Between the two motors at the end of a drone's arm, leads, plugs and screws must be covered against spray and knocks. Measured from the pod's centre, with x outward along the arm and z along the shafts, the mount is a drum 83 mm across and 96 high with a 20 mm hole in each flank on the y axis; a tube collar of 58 mm reaches to x = 58 with a bolt across it, the magnet rings, 113 mm across, turn from z = ±66 outward, and the speed controllers begin at x = -76, from where the arm and six motor leads come in. The arm's tube is 50 mm across and leans 4.5° from x, so that its axis passes x = -76 at z = 6. The cover must come off for service with the motors in place, and each aircraft has four pods; 30,000 aircraft are built a year.

To come off past fitted motors the cover has to split along the arm. I shape it so that the second half is the first one turned over: one mould makes 240,000 pieces a year. Each half therefore has one screw well and one boss, at x = -52 and z = ±44.

PP is tough, light and unharmed by crop chemicals. The wall is 2.2 mm at the snout and 2.4 mm round the body's middle, and thins to 1.7 mm on the nose's steepest slopes.

The body is round at the motors and drawn out to a blunt nose at x = 104, over collar and bolt. Its open ends reach z = ±71, so they overlap the turning rings by 5 mm, with 2.6 mm between them. A snout ends at x = -73, just short of the controllers, and its window lets arm and leads in.

A hollow peg of 19.4 mm enters the drum's hole, and its shoulder rests on the drum. This locates the half along x, y and z without screws in the mount. But both pegs lie on one axis, and alone they would let the closed cover turn about it. On its way down the snout meets the tube after 0.5 mm, but on its way up the window leaves 12 mm free under the tube, while an open end would meet a turning ring after only 2.1° (71 x sin 2.1° = 2.6 mm). So the well and the boss each have a rib toward the drum, at z = ±44, 1.2 mm thick at the split and 2.1 mm at the skin. It runs from the split right down to the skin, as a shorter one would trap the mould's core, and reaches to x = -41.6; the drum is 82.1 mm across there, so 0.55 mm stays free. The peg thickens toward its shoulder and has 0.15 mm of play at the hole's rim; with it the cover can turn by 0.9° and its ends shift by 1.3 mm, which leaves 1.3 mm to the rings.

The part in CadQuery (millimetres):

```python
"""Motor guard. One half; the other is the same piece turned over, so each has one screw well and one boss."""

import math
import cadquery as cq

X = cq.Vector(1, 0, 0)
Y = cq.Vector(0, 1, 0)
BOTH = (1, -1)
DRAFT = 1
PILOT, PASS = 2.8, 3.9  # for tapping screws of 3.5
GUARD_WALL, GUARD_SCREW = 2.2, (-52, 44)
GUARD_WINDOW = [(-1, -31.5), (43, -28), (43, 28), (-1, 31.5)]
GUARD_ROWS = [(22, 72, 104, 32), (46, 70, 88, 42), (71, 61.5, 64, 56)]  # height, radius, length and radius of the nose


def sin(angle):
    return math.sin(math.radians(angle))


def cos(angle):
    return math.cos(math.radians(angle))


def tan(angle):
    return math.tan(math.radians(angle))


def post(at, way, d, length, draft):
    return cq.Solid.makeCone(d / 2, d / 2 - length * tan(draft), length, cq.Vector(*at), way)


def hull(facets, r, inset=0):
    """The body behind all facets (point, outward normal), its edges rounded; inset moves the whole skin inward."""
    kernel = cq.Workplane("XY").box(300, 300, 300)
    for at, normal in facets:
        outside = cq.Workplane(cq.Plane(at, normal=normal)).workplane(offset=-r).rect(1000, 1000).extrude(500)
        kernel = kernel.cut(outside)
    return kernel.solids().shell(r - inset, kind="arc").union(kernel)


def paired(*facets):
    return [((x, y * s, z), (a, b * s, c)) for (x, y, z), (a, b, c) in facets for s in BOTH]


def guard_body(inset):
    """Round at the motors and drawn out to a blunt nose between them, with a snout toward the speed controllers."""
    rows = [(-z, *rest) for z, *rest in GUARD_ROWS[::-1]] + GUARD_ROWS
    sections = []
    for z, r, nose, nose_r in rows:
        centre, lean = nose - nose_r, math.degrees(math.acos((r - nose_r) / (nose - nose_r)))
        r, nose_r = r - inset * 1.1, nose_r - inset * 1.1
        a, b = (r * cos(lean), r * sin(lean)), (centre + nose_r * cos(lean), nose_r * sin(lean))
        sections.append(
            cq.Workplane("XY", origin=(0, 0, z))
            .moveTo(*a)
            .threePointArc((-r, 0), (a[0], -a[1]))
            .lineTo(b[0], -b[1])
            .threePointArc((centre + nose_r, 0), b)
            .close()
            .val()
        )
    snout = hull(
        paired(((-73, 0, 0), (-1, 0.03, 0)), ((0, 52, 0), (-0.1, 1, 0)), ((0, 0, 35), (0, 0.03, 1)), ((0, 0, -35), (0, 0.03, -1)))
        + [((0, 0, 0), X)],
        6,
        inset,
    )
    return cq.Workplane(obj=cq.Solid.makeLoft(sections, True)).union(snout)


x, z = GUARD_SCREW
room = guard_body(GUARD_WALL)
for s in BOTH:
    room = room.cut(post((x, 0, s * z), Y, 11.6, 70, -DRAFT))
    # a rib that stops at the motor mount, so that the closed cover can't turn on its pegs
    length, growth = -41.6 - x, 2 * 70 * tan(0.5)
    rib = (
        cq.Workplane("ZX", origin=(x + length / 2, 0, s * z))
        .rect(1.2, length)
        .workplane(offset=70)
        .rect(1.2 + growth, length + growth)
        .loft()
    )
    room = room.cut(rib)
# a peg whose shoulder bears on the motor mount
peg = (
    cq.Workplane("XY")
    .polyline([(8, 37), (9.7, 37), (9.9, 41.5), (11, 41.5), (11.5, 75), (7.4, 75)])
    .close()
    .revolve(360, (0, 0, 0), (0, 1, 0))
)
room = room.cut(peg)

part = (
    guard_body(0)
    .cut(room)
    .intersect(cq.Workplane("XY").box(400, 100, 400, centered=(True, False, True)))
    .cut(cq.Workplane("YZ", origin=(-80, 0, 0)).polyline(GUARD_WINDOW).close().extrude(18))
)
for height, floor, d in ((z, 3, PASS), (-z, 12, PILOT)):
    part = part.cut(post((x, floor, height), Y, 7.6 + floor * 2 * tan(DRAFT), 70, -DRAFT))
    part = part.cut(post((x, 0, height), Y, d + 0.1, floor, 0.6))

result = part
```
